The underside of a gripper's housing, 110 mm across, is closed by a part on which three jaws slide. Depths count down from the housing's lower face, angles from +X.

- Jaws at -30°, 90° and 210°, 26.94 mm wide, of hardened steel. Each presses down with up to 2.4 kN near radius 20, or one alone with 5 kN near radius 53.
- A wedge on the axis dips to depth 1.5. It is 36 mm across there and 38.3 mm at the housing's face.
- Fixing points: six M5 threads, 37 mm out along each jaw's ray and 20 mm either side; two 4 mm dowels at radius 34, at 30° and 150°, standing out 3 mm.
- M6 mounting screws with 10 mm heads pass upwards at -90°, 30° and 150° on a 98 mm circle.
- Gripper fingers sweep below depth 13.
- Coolant splash.
- 300 a year.

This is a bearing face as much as a lid, and it gets wet. Stainless 420 can be hardened and resists coolant. The outline is laser-cut from plate; recess and holes are milled, then the part is hardened and ground flat.

It is 5.5 mm thick. A recess 39 mm wide and 2 mm deep clears the wedge by 0.5 mm below and leaves 3.5 mm of steel. Its floor has a 0.5 mm corner radius, because a sharp corner could crack in hardening.

At worst, 5 kN at radius 53 tips it about the far rim at radius 55, so the nearest two screws share 5 × 108 / 92 = 5.9 kN. Countersunk heads stay within the face. The dowel holes are blind, 3.5 mm deep and 4.2 mm wide.

Three round-ended cuts, 13.5 mm wide, let the mounting screws through. The rim also has a notch under each jaw, 18.5 mm wide and 8 mm deep.

The model, in build123d:

```python
"""Cover. z = 0 is its outer face, at depth 5.5; the housing's lower face is at z = 5.5."""

import math
from build123d import *

BODY_D = 110
EDGE, LEAD_IN, ROOT = 0.3, 0.5, 0.5  # broken edges, lead-in chamfers, inside radii of hardened pieces
JAW_ANGLES = (-30, 90, 210)
BOLT_ANGLES = (-90, 30, 150)
BOLT_CIRCLE = 98
RELIEF_W = 13.5
COVER_T, NOTCH_W = 5.5, 18.5  # its rim is notched under each jaw
NOTCH_DEPTH, NOTCH_FILLET = 8, 5.5
COVER_RECESS_D, COVER_RECESS_H = 39, 2
COVER_SCREW_AT = (37, 20)
COVER_HOLE = 5.5
COVER_SINK = 11.6
COVER_PIN_L = 10
COVER_PIN_R = 34
COVER_PIN_IN = 7
COVER_PIN_HOLE = 4.2
UNDERSIDE = Plane.XY.rotated((180, 0, 0))


def polar(radius, angle, across=0):
    """x and y of a point that lies radius along a ray and across to its left."""
    a = math.radians(angle)
    return radius * math.cos(a) - across * math.sin(a), radius * math.sin(a) + across * math.cos(a)


COVER_SCREWS = [polar(COVER_SCREW_AT[0], a, side * COVER_SCREW_AT[1]) for a in JAW_ANGLES for side in (-1, 1)]
COVER_PINS = [polar(COVER_PIN_R, a) for a in BOLT_ANGLES[1:]]


def reliefs():
    """The three round-ended notches that clear the heads of mounting screws."""
    with BuildSketch() as sketch:
        with PolarLocations(BOLT_CIRCLE / 2 + RELIEF_W / 2, len(BOLT_ANGLES), BOLT_ANGLES[0]):
            SlotCenterToCenter(RELIEF_W, RELIEF_W)
    return sketch.sketch


with BuildPart() as cover:
    with BuildSketch():
        Circle(BODY_D / 2)
        add(reliefs(), mode=Mode.SUBTRACT)
        with PolarLocations(BODY_D / 2, len(JAW_ANGLES), JAW_ANGLES[0]):
            RectangleRounded(2 * NOTCH_DEPTH, NOTCH_W, NOTCH_FILLET, mode=Mode.SUBTRACT)
    extrude(amount=COVER_T)
    chamfer(cover.edges().filter_by(Axis.Z, reverse=True), EDGE)
    with Locations((0, 0, COVER_T)):
        Hole(COVER_RECESS_D / 2, COVER_RECESS_H)
        fillet(cover.edges(Select.LAST).filter_by(GeomType.CIRCLE).sort_by(Axis.Z)[0], ROOT)
        with Locations(*COVER_PINS):
            CounterSinkHole(COVER_PIN_HOLE / 2, COVER_PIN_HOLE / 2 + EDGE, COVER_PIN_L - COVER_PIN_IN + LEAD_IN, 90)
    chamfer(cover.faces().sort_by(Axis.Z)[-1].inner_wires().sort_by(SortBy.LENGTH)[-1].edges(), EDGE)
    with Locations(UNDERSIDE):
        with Locations(*[(x, -y) for x, y in COVER_SCREWS]):
            CounterSinkHole(COVER_HOLE / 2, COVER_SINK / 2, COVER_T, 90)

result = cover.part
```
